At each corner of a 6 mm aluminium disc, a stainless swivel turns about an axis square to the disc and passes on the force of two struts: up to 500 N, pushing towards the disc or pulling away. The swivel has a 90° cone, 9 mm at its widest, on the strut side; from the other side a nut with an opposite 90° cone and a 6 mm shank draws it tight with 40 N. What is needed is the bearing between them, fitted in an 11 mm hole whose edge is 4 mm from the disc's rim and which has a 0.3 mm chamfer on the strut side, 120 pieces a year.

With a cone coming from each end, the bearing becomes a short bush with a conical seat at both mouths: tightening the nut then removes play along and across the axis together. I turn it from phosphor bronze, which suits slow motion against stainless steel.

The body is 11.035 mm, a press fit in the disc. A flange of 14 mm, 1 mm thick, lies on the strut side, so the big push goes straight into the disc's face and the press fit has to hold only the pull. Its 0.035 mm of interference presses with some 60 MPa, which holds about 0.1 × 60 × π × 11 × 5.4 = 1,120 N. That is for a body and a hole of exactly these sizes. With ±0.009 mm on the body and an H7 hole, up to 0.018 mm over, only 0.008 mm may be left, which holds some 260 N, about half the pull. So before bush and disc are made, their drawings must ask for a body of 11.035 ± 0.005 mm and an H6 hole, at most 0.011 mm over: at least 0.019 mm is then left, which holds some 600 N.

The strut-side seat opens to 8.6 mm. From the 6.2 mm bore that gives 28 mm² of projected area, and 500 N makes 18 MPa. The other seat opens to 7.6 mm, and its 15 mm² see 33 MPa in a pull. The bore leaves 0.1 mm around the nut's shank, so only the cones touch. Outside, bore and one seat are made in one chucking, the strut-side seat in a second.

The part in FreeCAD (millimetres):

```python
"""Swivel bush. Pressed into a small disc, with a conical seat at each end"""

import FreeCAD as App
import Part
from FreeCAD import Vector

PRESS = 0.035
LEAD_IN = 0.3
SMALL_T = 6
BUSH_D, BUSH_BORE, BUSH_FLANGE_D, BUSH_FLANGE, BUSH_SEAT_D, BUSH_TOP_SEAT_D = 11, 6.2, 14, 1, 8.6, 7.6


def section(*points):
    """Half section of a turned piece from (radius, height) corners."""
    corners = [Vector(r, 0, z) for r, z in points]
    return Part.Face(Part.makePolygon(corners + corners[:1]))


BUSH_OUTSIDE = [
    (BUSH_FLANGE_D / 2, -BUSH_FLANGE),
    (BUSH_FLANGE_D / 2, 0),
    ((BUSH_D + PRESS) / 2, 0),
    ((BUSH_D + PRESS) / 2, SMALL_T - LEAD_IN),
    ((BUSH_D + PRESS) / 2 - LEAD_IN, SMALL_T),
]
BUSH_INSIDE = [
    (BUSH_TOP_SEAT_D / 2, SMALL_T),
    (BUSH_BORE / 2, SMALL_T - (BUSH_TOP_SEAT_D - BUSH_BORE) / 2),
    (BUSH_BORE / 2, -BUSH_FLANGE + (BUSH_SEAT_D - BUSH_BORE) / 2),
    (BUSH_SEAT_D / 2, -BUSH_FLANGE),
]

bush = section(*BUSH_OUTSIDE, *BUSH_INSIDE).revolve(Vector(0, 0, 0), Vector(0, 0, 1), 360)

result = bush
Part.show(result)
```
